Three arm drives hang under this base plate of a ceiling-hung picking robot, and three frame walls stand on it; 100 a year, hosed down. From its centre and underside, with one arm along +x and all repeated at 120°, a wall's M12 screws come down at x 187.5, y ±70, ±158, ±273, its 8 mm dowels at x 181.5, y ±252; the drive's bracket covers x 73 to 277, y −57 to −214, with M10 threads at x 119/231, y −71 and x 85/265, y −110 and −183, and dowels at x 85/265, y −147. Its 179 mm gearbox flange, on an axis at x 175 and 83 mm below, slides back to y −190; a 2 mm cover rim seals round the motor out to y −592, screwed at x 153/177, y −565 (M5); a cable entry (M5 screws, 48 x 64 mm) sits on top at (130, −205); the motor adapter's gap pad presses on the underside at x 157 to 233, y −204.5 to −234.5, and the motor's rating counts on the plate as its heat sink; an arm 104 mm across, cut flat at y −48.5 on the drive's side, rises 45° at y 0; each drive reacts 950 N m.

The brackets need flat, true seats, so I rout the plate from 35 mm ground tooling plate in 6061-T6 and anodise it. A casting would need a pattern over a metre wide and the same seats machined afterwards. Six M10 screws share 950 N m at about 950/0.472 m = 2 kN each, and their heads sink 11 mm into the top.

Each wing follows its drive, and its front edge stays 57 mm from the arm's plane, 8.5 mm clear of the arm. Pockets 30 mm deep lighten it and leave 5 mm webs. Wash water comes up through the centre hole into those on top, and with no way out each large one would hold some 0.6 litres. So each has an 8 mm drain through its web at (120, 0), and a slot 8 mm wide and 22 mm deep at x 140, y −86 to −54, empties the pocket over the flange into it. The gearbox flange stands 6.5 mm above the underside, so a relief 7 mm deep lets it slide; the pocket above is only 22 mm deep there and leaves 6 mm. A groove 8.5 mm wide and 8 mm deep takes the cover's rim and its gasket. One bracket dowel enters a round hole, the other a slot, so their spacing can't bind.

CAD program (build123d, mm):

```python
"""Wing plate."""

import functools
import math
from build123d import *

ARM_ANGLES = (0, 120, 240)
SHOULDER_RADIUS = 175
METRIC = {4: (0.7, 3.3, 4.5, 8), 5: (0.8, 4.2, 5.5, 10), 6: (1, 5, 6.6, 11), 8: (1.25, 6.8, 9, 15), 10: (1.5, 8.5, 11, 18), 12: (1.75, 10.2, 13, 20)}
DRILL_POINT = 140
LEAD_IN = 0.5
DOWEL_D = 8
DOWEL_DEPTH = 11
DOWEL_SLOT = (12, 8.02)     # for one of a bracket's two dowels; the other takes a round hole
FRAME_APOTHEM = 205
WALL_THICK = 35
FRAME_SCREW_X = FRAME_APOTHEM - WALL_THICK / 2
FRAME_SCREW_Y = (-273, -158, -70, 70, 158, 273)
FRAME_THREAD = (21, 24)     # tapped and drilled depths
FRAME_DOWEL_Y, FRAME_DOWEL_SHIFT = (-252, 252), 6      # the shift sets a wall's dowels inward of its screws
POCKET_CORNER = 11
WING_THICK = 35
BRACKET_RADIUS = 102
WING_EDGE = SHOULDER_RADIUS + BRACKET_RADIUS
WING_FRONT = -57
WING_CORNER = 35
WING_TIP_RADIUS, WING_TIP_Y, WING_TAPER = 112, -487, 20
WING_TIP_X = WING_EDGE - WING_TIP_RADIUS
NOTCH_UNDER, NOTCH_TOP, NOTCH_LAND = 50, 59, 3      # the notch over each arm is bevelled
CENTRE_HOLE_D = 150
WING_POCKET_DEPTH, CORNER_POCKET_DEPTH = 30, 22
GROOVE_INSET, GROOVE_WIDTH, GROOVE_DEPTH, GROOVE_END = 3.5, 8.5, 8, -204      # the outer wall keeps the cover's rim from spreading
GROOVE_LEAD, GROOVE_LEAD_END = 0.8, -220      # a chamfer leads the rim in, and stops short of the bracket
BRACKET_SCREW_D, BRACKET_SCREW_SINK, BRACKET_SCREW_BORE = 10, 11, 20
BRACKET_SCREWS = [(side * across, back) for side in (1, -1) for across, back in ((56, 14), (90, 53), (90, 126))]     # from the shoulder's plane and the front face
BRACKET_DOWELS = [(side * 90, 90) for side in (1, -1)]
FLANGE_RELIEF = (84, 112, 7, -136)      # width, length, depth and place of the room in which the gearbox's flange slides out
ENTRY_AT, ENTRY_WINDOW, ENTRY_SCREWS = (130, -205), (40, 56), (48, 64)
M5_THREAD = (11, 14)
COVER_INSET = 4
COVER_WALL = 2
COVER_ROWS = [(-592, 60, 165, 0), (-585, 116, 165, 0), (-568, 180, 165, 0), (-541, 219, 166, 0), (-502, 239, 170, 0), (-452, 244, 177, 0),
              (-392, 232, 188, 0), (-313, 211, 197, 10), (-230, 191, 188, 44), (-162, 180, 175, 83), (-120, 179, 175, 88), (-60, 179, 175, 88)]
COVER_SHOULDER = (-232, -296, 45, 30)       # where the inner side leaves the bracket and meets the wing's edge, and the radii at the edge and at the bracket
TAB_SCREWS = (24, 25)
COVER_TIP = COVER_ROWS[0][0]
DOWN = (Align.CENTER, Align.CENTER, Align.MAX)


def polar(radius, angle):
    return radius * math.cos(math.radians(angle)), radius * math.sin(math.radians(angle))


def thrice(points):
    """The same points at each of the three arms."""
    return [tuple(Vector(p).rotate(Axis.Z, a))[:2] for a in ARM_ANGLES for p in points]


def corners(centre, size):
    return [(centre[0] + i * size[0] / 2, centre[1] + j * size[1] / 2) for i in (-1, 1) for j in (-1, 1)]


def on_wing(points):
    """Points of a bracket's top face, on the wing plate."""
    return [(SHOULDER_RADIUS + across, WING_FRONT - back) for across, back in points]


FRAME_SCREWS = [(FRAME_SCREW_X, y) for y in FRAME_SCREW_Y]
LOWER_DOWELS = [(FRAME_SCREW_X - FRAME_DOWEL_SHIFT, y) for y in FRAME_DOWEL_Y]
TAB_FACE = COVER_TIP + COVER_WALL
TAB_HOLES = [(side * TAB_SCREWS[0] / 2, TAB_SCREWS[1]) for side in (-1, 1)]
WING_TAB_HOLES = [(WING_TIP_X + x, TAB_FACE + y) for x, y in TAB_HOLES]
ENTRY_HOLES = corners(ENTRY_AT, ENTRY_SCREWS)


def drilled(d, depth, point=DRILL_POINT):
    """A blind hole under the current locations, with the drill's point."""
    with BuildPart(mode=Mode.PRIVATE) as drill:
        Cylinder(d / 2, depth, align=DOWN)
        with Locations((0, 0, -depth)):
            Cone(0, d / 2, d / 2 / math.tan(math.radians(point / 2)), align=DOWN)
    add(drill.part, mode=Mode.SUBTRACT)


def bored(d, depth):
    Cylinder(d / 2, depth, align=DOWN, mode=Mode.SUBTRACT)


def lead_in(d, size=LEAD_IN):
    Cone(d / 2 - size, d / 2 + size, 2 * size, align=DOWN, mode=Mode.SUBTRACT)


def tapped(size, thread, depth):
    bored(size, thread)
    drilled(METRIC[size][1], depth)


def ream_drill(d):
    """The stock drill that goes before a reamer."""
    return round(d - (0.2 if d <= 13 else 0.5), 1)


def reamed(d, depth):
    bored(d, depth)
    drilled(ream_drill(d), depth + 1)
    lead_in(d)


def dowel_slot(at, angle, size=DOWEL_SLOT, more=0):
    """A slot along that angle; more widens it all round."""
    with BuildSketch() as slot:
        with Locations(at):
            SlotOverall(size[0] + 2 * more, size[1] + 2 * more, rotation=angle)
    return slot.sketch


def cut_dowel_slot(at, angle, face=Rot(0, 0, 0), size=DOWEL_SLOT, depth=DOWEL_DEPTH):
    """The slot and its lead-in, on a face whose z points into the metal."""
    extrude(face * dowel_slot(at, angle, size), depth, dir=Plane(face).z_dir, mode=Mode.SUBTRACT)
    loft([face * Pos(0, 0, z) * dowel_slot(at, angle, size, LEAD_IN - z) for z in (0, LEAD_IN)], ruled=True, mode=Mode.SUBTRACT)


def under(z=0):
    """A face that looks down, with x and y as seen from above."""
    return lambda points: Locations(*[Location((x, y, z), (180, 0, 0)) for x, y in points])


def over(z):
    return lambda points: Locations(*[(x, y, z) for x, y in points])


def inner_edge(y, inset=0):
    """The point at y of a wing's slanted edge, or of a line inside it."""
    x0, y0 = polar(WING_TIP_RADIUS - inset, 180 + WING_TAPER)
    return WING_TIP_X + x0 - (y - WING_TIP_Y - y0) * math.tan(math.radians(WING_TAPER)), y


def wing_tip(inset=0):
    """Start, middle and end of the round end."""
    return [(WING_TIP_X + x, WING_TIP_Y + y) for x, y in (polar(WING_TIP_RADIUS - inset, a) for a in (0, -80, WING_TAPER - 180))]


NOTCH_ANGLE = 30 + WING_TAPER
_x, _y, _ = Vector(inner_edge(WING_TIP_Y)).rotate(Axis.Z, 120)
NOTCH_APEX = (_x - (_y - WING_FRONT) / math.tan(math.radians(NOTCH_ANGLE)), WING_FRONT)


def notch_arc(radius):
    """Start, middle and end of the round between a wing's front and the next wing's slanted edge."""
    half = math.radians(NOTCH_ANGLE / 2)
    reach = ((radius / math.tan(half), 0), (radius / math.sin(half) - radius, NOTCH_ANGLE / 2), (radius / math.tan(half), NOTCH_ANGLE))
    return [Vector(NOTCH_APEX) + Vector(polar(*r)) for r in reach]


def wing_outline(notch):
    with BuildSketch() as outline:
        with BuildLine():
            for angle in ARM_ANGLES:
                def at(point, more=0):
                    return Vector(point).rotate(Axis.Z, angle + more)
                ThreePointArc(*[at(p) for p in notch_arc(notch)])
                Line(at(notch_arc(notch)[0]), at((WING_EDGE - WING_CORNER, WING_FRONT)))
                RadiusArc(at((WING_EDGE - WING_CORNER, WING_FRONT)), at((WING_EDGE, WING_FRONT - WING_CORNER)), WING_CORNER)
                Line(at((WING_EDGE, WING_FRONT - WING_CORNER)), at(wing_tip()[0]))
                ThreePointArc(*[at(p) for p in wing_tip()])
                Line(at(wing_tip()[2]), at(notch_arc(notch)[2], 240))
        make_face()
    return outline.sketch


def notch_web(radius, z):
    """What fills the corner of a notch at height z."""
    start, middle, end = notch_arc(radius)
    behind = Vector(NOTCH_APEX) - Vector(polar(radius / 2, NOTCH_ANGLE / 2))
    return Pos(0, 0, z) * Face(Wire([Edge.make_three_point_arc(start, middle, end), Edge.make_line(end, behind), Edge.make_line(behind, start)]))


@functools.cache
def cover_plan(inset):
    """The cover's outline on the wing plate, at that distance inside the plate's edge."""
    leaves, meets, outer, inner = COVER_SHOULDER
    nose, front, more = SHOULDER_RADIUS - BRACKET_RADIUS + COVER_INSET, WING_FRONT, inset - COVER_INSET
    with BuildSketch() as plan:
        with BuildLine():
            tip = wing_tip(COVER_INSET)
            ThreePointArc(*tip)
            FilletPolyline(tip[2], inner_edge(meets, COVER_INSET), (nose, leaves), (nose, front), radius=(outer, inner))
            Polyline((nose, front), (WING_EDGE - COVER_INSET, front), tip[0])
        make_face()
        if more:
            offset(amount=-more, kind=Kind.INTERSECTION)
    return plan.sketch


def cover_track(inset, width, end):
    """A band along the cover's rim, open toward the bracket."""
    with BuildSketch() as band:
        add(cover_plan(inset))
        add(cover_plan(inset + width), mode=Mode.SUBTRACT)
        with Locations((0, end)):
            Rectangle(4 * WING_EDGE, WING_EDGE, align=(Align.CENTER, Align.MIN), mode=Mode.SUBTRACT)
    return band.sketch


def cover_groove(end=GROOVE_END):
    with BuildSketch() as groove:
        add(cover_track(GROOVE_INSET, GROOVE_WIDTH, end))
        fillet(groove.vertices().filter_by_position(Axis.Y, end - 0.1, end + 0.1), GROOVE_WIDTH / 2 - 0.5)
    return groove.sketch


def groove_mouth():
    with BuildSketch() as mouth:
        add(cover_groove(GROOVE_LEAD_END))
        offset(amount=GROOVE_LEAD)
    return mouth.sketch


UNDER_POCKETS = [[(262, -400), (262, -500), (234, -553), (96, -553), (73, -517), (31, -400)],
                 [(262, -394), (262, -240), (202, -240), (202, -314), (118, -314), (118, -260), (72, -248), (4, -296), (4, -324), (29, -394)]]
TOP_POCKETS = [[(160, -54), (164, 82), (199, 82), (199, 146), (150, 146), (132, 156), (18, 90), (84, 38), (84, -54)]]
CORNER_POCKETS = [[(168, -86), (168, -164), (100, -164), (100, -86)]]       # shallower, over the gearbox's flange
DRAIN_D, DRAIN_AT = 8, (120, 0)     # lets wash water out of each large top pocket
DRAIN_SLOT, DRAIN_SLOT_AT = (8, 36), (140, -70)     # from the corner pocket into the large one; it reaches 2 mm into each


def pockets_of(outlines):
    with BuildSketch() as pockets:
        for points in outlines:
            with BuildLine():
                FilletPolyline(*points, radius=POCKET_CORNER, close=True)
            make_face()
    return pockets.sketch


def flange_relief():
    with BuildSketch() as relief:
        with Locations((SHOULDER_RADIUS, FLANGE_RELIEF[3])):
            RectangleRounded(*FLANGE_RELIEF[:2], 5.5)
    return relief.sketch


def drain_slot():
    with BuildSketch() as slot:
        with Locations(DRAIN_SLOT_AT):
            Rectangle(*DRAIN_SLOT)
    return slot.sketch


def entry_window():
    with BuildSketch() as window:
        with Locations(ENTRY_AT):
            RectangleRounded(*ENTRY_WINDOW, 8.5)
    return window.sketch


top, land = over(WING_THICK), WING_THICK - NOTCH_LAND
with BuildPart() as plate:
    extrude(wing_outline(NOTCH_UNDER), WING_THICK, dir=(0, 0, 1))
    for angle in ARM_ANGLES:
        turn = Rot(0, 0, angle)
        loft([turn * notch_web(r, z) for r, z in ((NOTCH_UNDER, 0), (NOTCH_TOP, land), (NOTCH_TOP, WING_THICK))], ruled=True)
        for sketch, depth in ((cover_groove(), GROOVE_DEPTH), (pockets_of(UNDER_POCKETS), WING_POCKET_DEPTH), (flange_relief(), FLANGE_RELIEF[2]), (entry_window(), WING_THICK)):
            extrude(turn * sketch, depth, dir=(0, 0, 1), mode=Mode.SUBTRACT)
        extrude(turn * groove_mouth(), 2 * GROOVE_LEAD, dir=(0, 0, 1), taper=45, mode=Mode.SUBTRACT)
        for outlines, depth in ((TOP_POCKETS, WING_POCKET_DEPTH), (CORNER_POCKETS, CORNER_POCKET_DEPTH)):
            extrude(turn * Pos(0, 0, WING_THICK) * pockets_of(outlines), depth, dir=(0, 0, -1), mode=Mode.SUBTRACT)
        extrude(turn * Pos(0, 0, WING_THICK) * drain_slot(), CORNER_POCKET_DEPTH, dir=(0, 0, -1), mode=Mode.SUBTRACT)
        cut_dowel_slot(on_wing(BRACKET_DOWELS)[1], 0, turn)
    with top([(0, 0)]):
        bored(CENTRE_HOLE_D, WING_THICK)
    with top(thrice([DRAIN_AT])):
        bored(DRAIN_D, WING_THICK)
    with top(thrice(on_wing(BRACKET_SCREWS))):
        bored(METRIC[BRACKET_SCREW_D][2], WING_THICK)
        bored(BRACKET_SCREW_BORE, BRACKET_SCREW_SINK)
    with top(thrice(FRAME_SCREWS)):
        tapped(12, *FRAME_THREAD)
    with top(thrice(ENTRY_HOLES)):
        tapped(5, *M5_THREAD)
    with under()(thrice(WING_TAB_HOLES)):
        tapped(5, *M5_THREAD)
    with top(thrice(LOWER_DOWELS)):
        reamed(DOWEL_D, DOWEL_DEPTH)
    with under()(thrice(on_wing(BRACKET_DOWELS)[:1])):
        reamed(DOWEL_D, DOWEL_DEPTH)

result = plate.part
```
